When a robot's upper arm leans 130.5° forward from vertical, this end stop on the turret has to catch it and hold the drive's peak torque of 333 N m. Take as datum the point where the vertical base axis meets the turret's flat aluminium deck: the arm's pivot is 10 mm ahead and 100 mm above, and the arm's underside at the stop is a hollow arc of 204.8 mm radius, centred 145 mm along the arm from the pivot and 242.8 mm off its centreline, receding 0.13 mm per mm to either side of the middle. The deck lies between ears 106 mm apart and ends about 55 mm ahead of the datum, and a 93 mm round cover plate centred on the datum must still lift out. Expect coolant, oil and 0 to 45 °C; we need 300 a year.

The stop has to take a heavy push in the narrow strip between the cover plate and the deck's front edge. The arm presses about 66 mm off its pivot, so 333 / 0.066 ≈ 5 kN. That is the held torque alone: an arm that arrives at speed strikes harder, and I have not summed that blow. At first touch the arm stands only about 4 mm above the deck's front edge, so after a crash at speed renew the buffer and check the arm and that edge for damage.

I mould it in NBR of 90 Shore A, which stands oil. In plan it is a crescent 96 mm wide, its hollow side at 47.5 mm radius, 1 mm clear of the plate. Its top is the arm's own surface at 130.5°, so all of it bears at once: roughly 1,100 mm², or 4.6 MPa on average. The low middle has the least rubber to give and takes about twice that, some 9 MPa, which squeezes it by about a third; rubber this hard stands that in a stop that is seldom met. A flat top would meet the curved, tapered arm on an edge. The height therefore runs from about 5 mm at the middle of the front to about 21 mm at the rear corners.

Two M4 screws go through the tall ends, 78 mm apart, on 4 mm floors. Their heads lie about 6 mm below the contact face, so the arm meets only rubber. The sides lean in 0.9 mm over 26 mm, and the screw pockets widen upward, so the part leaves a simple mould.

CAD program (CadQuery, mm):

```python
"""J2 front buffer."""

import math
import cadquery as cq

SHOULDER_X, SHOULDER_Z = 10, 370
ARM_LENGTH = 375
M4_CLEARANCE = 4.5


def polar(radius, angle, centre=(0, 0)):
    return centre[0] + radius * math.cos(math.radians(angle)), centre[1] + radius * math.sin(math.radians(angle))


DECK_Z = 270
DECK_D = 91
J2_RANGE, STOP_LEAD = (-100, 130), 0.5  # the controller's limits of lean; the buffers are met this much later
FRONT_STOP_SCREWS = [(40, y) for y in (39, -39)]
BARREL_R, WAIST_Z, CHEEK_R, ARM_TAPER = 78, 145, 66, 0.13  # in the middle plane; they fall by the taper toward the sides
WAIST = {1: 38, -1: 48}  # ahead of and behind the line from J2 to J3


def hollow_arc(side, end):
    """Radius of the hollow arc from the waist to the barrel (end 0) or the cheek, and the angle at which it ends."""
    span, radius = end - WAIST_Z, CHEEK_R if end else BARREL_R
    hollow = (span ** 2 + WAIST[side] ** 2 - radius ** 2) / (2 * (radius - WAIST[side]))
    return hollow, math.degrees(math.atan2(span, WAIST[side] + hollow))


def arm_edge(side, end, share, inset):
    hollow, turn = hollow_arc(side, end)
    x, z = polar(hollow + inset, 180 - share * turn, (WAIST[side] + hollow, WAIST_Z))
    return side * x, z


def arm_side(y):
    """The arm's outline seen along J2: barrel, hollow arcs that meet at the waist, and cheek."""
    i = ARM_TAPER * abs(y)
    return (
        cq.Workplane("XZ", origin=(0, y, 0))
        .moveTo(*arm_edge(1, 0, 1, i))
        .threePointArc(arm_edge(1, 0, 0.5, i), arm_edge(1, 0, 0, i))
        .threePointArc(arm_edge(1, ARM_LENGTH, 0.5, i), arm_edge(1, ARM_LENGTH, 1, i))
        .threePointArc((0, ARM_LENGTH + CHEEK_R - i), arm_edge(-1, ARM_LENGTH, 1, i))
        .threePointArc(arm_edge(-1, ARM_LENGTH, 0.5, i), arm_edge(-1, 0, 0, i))
        .threePointArc(arm_edge(-1, 0, 0.5, i), arm_edge(-1, 0, 1, i))
        .threePointArc((0, i - BARREL_R), arm_edge(1, 0, 1, i))
        .close()
        .val()
    )


BUFFER_FLOOR = 4  # under the screws' washers


def crescent(z, i):
    r = DECK_D / 2 + 2 + i
    x, y = 53 - i, 48 - i
    return (
        cq.Workplane("XY", origin=(0, 0, z))
        .moveTo(*polar(r, -52))
        .threePointArc((r, 0), polar(r, 52))
        .lineTo(30, y)
        .lineTo(x - 4, y)
        .threePointArc(polar(4, 45, (x - 4, y - 4)), (x, y - 4))
        .lineTo(x, 4 - y)
        .threePointArc(polar(4, -45, (x - 4, 4 - y)), (x - 4, -y))
        .lineTo(30, -y)
        .close()
        .val()
    )


def make_j2_front_buffer():
    """Its top is the arm's own face at the end of the range, so that all of it bears at once."""
    body = cq.Workplane(obj=cq.Solid.makeLoft([crescent(0, 0), crescent(26, 0.9)], True))
    arm = (
        cq.Workplane(obj=cq.Solid.makeLoft([arm_side(y) for y in (-100, 0, 100)], True))
        .rotate((0, 0, 0), (0, 1, 0), J2_RANGE[1] + STOP_LEAD)
        .translate((SHOULDER_X, 0, SHOULDER_Z - DECK_Z))
    )
    body = body.cut(arm)
    body = body.cut(
        cq.Workplane("XY").pushPoints(FRONT_STOP_SCREWS).circle(M4_CLEARANCE / 2).extrude(BUFFER_FLOOR)
    )
    for x, y in FRONT_STOP_SCREWS:
        body = body.cut(
            cq.Workplane(obj=cq.Solid.makeCone(9.5 / 2, 9.5 / 2 + 0.02 * 26, 26, cq.Vector(x, y, BUFFER_FLOOR)))
        )
    return body


result = make_j2_front_buffer()
```
